An air line of 1.6 mm and a sensor lead of 1.7 run side by side down the back of a glove's thumb toward the wrist. As the thumb bends they slide to and fro, and they need a guide that keeps them on the back. It sits on a firm cloth band that reaches 31 mm toward the wrist from a seam on the crown of the thumb's back. That seam is the datum. The thumb is 22 mm wide with a nearly half-round back of about 10 mm radius. Beyond the band it gets slightly wider, and its back steps up about 1.5 mm and rises on, to almost 3 mm above the line of the band's crown at 38.5 mm from the seam. Another fitting occupies the first 7 mm from the seam. Loads are light tugs along the thumb, and knocks when the hand brushes a table. Twenty a year, one on each glove.

The line and the lead must slide, so each gets an eye of its own, 2.2 mm wide, which leaves 0.5 to 0.6 mm of play. The eyes are 3.2 mm apart, with 1 mm of wall between them, and run along the thumb 4.5 mm above the band's crown.

A tug at that height tries to tip the block over. So the tall head, 8 mm high, has a low tongue that runs on toward the tip, 1.2 to 2.5 mm thick. Together they are 31 mm long and start 7.5 mm from the seam, which clears the other fitting. At the crown nearly 24 mm of that is bonded to the band, and the rear of the head overhangs the cloth beyond it. That cloth rises toward the eyes, and at the head's rear edge leaves a floor of only 0.5 mm under the one on the crown. This is thin for sintered PA12: both eyes should go 0.3 mm higher, which leaves 0.8 mm. The line and the lead pass over the tongue in the open.

The block is 18 mm wide, and its underside is cut to the thumb's shape, so it reaches down both flanks and can't roll sideways. The top is crowned and its edges are rounded, for the knocks. With that hollow underside and two long bores, and at this number, I print it in sintered PA12.

CAD program (CadQuery, mm):

```python
"""Thumb pocket. A block on the back of the thumb that guides its line and its lead.
The origin is level with the band's crown, 32.5 mm from the seam toward the wrist; X points toward the wrist, and Z out of the thumb's back."""

import math
import cadquery as cq

THUMB_CORNERS = (0.72, 0.75, 0.92, 0.97)
PAD_CORNERS = (0.68, 0.68, 0.92, 0.92)
FLAT = 8
BEND_R = 30  # of the flat, in the thumb's web
STOUT_WIDTH, STOUT_BACK = 22, 13
WEB_AT, THUMB_LEAN = (73, -4, 52), 48
PALM_TOP = 40
THUMB_TOP = 74
THUMB_ROWS = ((PALM_TOP, 32, 16), (46, 32, 16), (52, 30, 18), (58, 27, 24), (64, 24, 32), (69, 22.5, 40), (THUMB_TOP, 22, 49))
THUMB_SLEEVE = 32.5
EYE_D = 2.2
POCKET_AT, POCKET_W, POCKET_SINK, POCKET_EYE, POCKET_PITCH = 0, 19, 5, 4.5, 3.2
POCKET_SIDE = ((-25, 1.2), (-10, 2.5), (-7, 8), (6, 8))  # toward the wrist, and height
POCKET_CROWN = ((-28, 1.5), (-19, 3), (-10, 7), (-1, 8), (8, 7))
FAR = 300


def corner(x, start, turn, end):
    """A quarter ellipse across X, as a rational spline: a round quarter stretched to fit the corner."""
    half = math.sqrt(0.5)
    quarter = cq.Edge.makeThreePointArc(cq.Vector(0, 0, 1), cq.Vector(0, half, half), cq.Vector(0, 1, 0))
    stretch = [[0, t - s, t - e, s + e - t] for s, t, e in zip(start, turn, end)]
    return quarter.transformGeometry(cq.Matrix([[1, 0, 0, x], *stretch]))


def section(x, y0, y1, z0, z1, up_y, up_z, low_y, low_z):
    """The outline across X at x: four flats joined by elliptic corners."""
    turns = (((y1 - up_y, z1), (y1, z1), (y1, z1 - up_z)), ((y1, z0 + low_z), (y1, z0), (y1 - low_y, z0)),
             ((y0 + low_y, z0), (y0, z0), (y0, z0 + low_z)), ((y0, z1 - up_z), (y0, z1), (y0 + up_y, z1)))
    edges = []
    for before, turn in zip(turns[-1:] + turns, turns):
        edges.append(cq.Edge.makeLine(cq.Vector(x, *before[2]), cq.Vector(x, *turn[0])))
        edges.append(corner(x, *turn))
    return cq.Wire.assembleEdges(edges)


def hull(rows, corners):
    """A smooth solid through rows."""
    sections = []
    for x, y0, y1, z0, z1 in rows:
        radii = (share * size / 2 for share, size in zip(corners, (y1 - y0, z1 - z0) * 2))
        sections.append(section(x, y0, y1, z0, z1, *radii))
    return cq.Solid.makeLoft(sections)


def pos(x, y, z):
    return cq.Location(cq.Vector(x, y, z))


def turned(axis, angle):
    return cq.Location(cq.Vector(0, 0, 0), cq.Vector(*axis), angle)


def digit_row(x, width, z0, z1):
    return (x, -width / 2, width / 2, z0, z1)


WEB = cq.Location(cq.Plane(WEB_AT, (0, 0, 1), (1, 0, 0)))
UPRIGHT = cq.Location(cq.Plane((0, WEB_AT[1], 0), (0, 0, 1), (1, 0, 0)))


def thumb_row(height, width, back):
    return digit_row(height, width, back, WEB_AT[0] + BEND_R - math.sqrt(BEND_R**2 - (height - WEB_AT[2]) ** 2))


# Round the web's bend, then straight on to the end of the sleeve
THUMB_BAND = (WEB * pos(0, 0, BEND_R) * turned((0, 1, 0), -THUMB_LEAN)
              * pos(THUMB_SLEEVE - BEND_R * math.radians(THUMB_LEAN), 0, -BEND_R))

# On the back of the digit, with Z pointing out
POCKET = (THUMB_BAND * pos(0, 0, -FLAT - STOUT_BACK) * turned((1, 0, 0), 180)
          * pos(POCKET_AT - THUMB_SLEEVE, 0, 0) * turned((0, 0, 1), 180))

crown = hull([digit_row(x, POCKET_W - 1, -2 * POCKET_SINK, height + 0.3) for x, height in POCKET_CROWN], PAD_CORNERS)
band = hull([digit_row(x, STOUT_WIDTH, -FLAT - STOUT_BACK, 0) for x in (-60, 10)], THUMB_CORNERS)
thumb_skin = hull([thumb_row(*row) for row in THUMB_ROWS], THUMB_CORNERS)
eyes = (
    cq.Workplane("YZ")
    .pushPoints([(y, POCKET_EYE) for y in (-POCKET_PITCH, 0)])
    .circle(EYE_D / 2)
    .extrude(FAR / 2, both=True)
)

pocket = (
    cq.Workplane("XZ")
    .polyline([(POCKET_SIDE[0][0], -POCKET_SINK), (POCKET_SIDE[-1][0], -POCKET_SINK), *POCKET_SIDE[::-1]])
    .close()
    .extrude(POCKET_W / 2, both=True)
    .edges("|Y")
    .edges(">Z")
    .fillet(4)
    .intersect(cq.Workplane(obj=crown))
    .cut(cq.Workplane(obj=band.moved(POCKET.inverse * THUMB_BAND)))
    .cut(cq.Workplane(obj=thumb_skin.moved(POCKET.inverse * UPRIGHT)))
    .cut(eyes)
)

result = cq.Workplane(obj=max(pocket.solids().vals(), key=lambda solid: solid.Volume()))
```
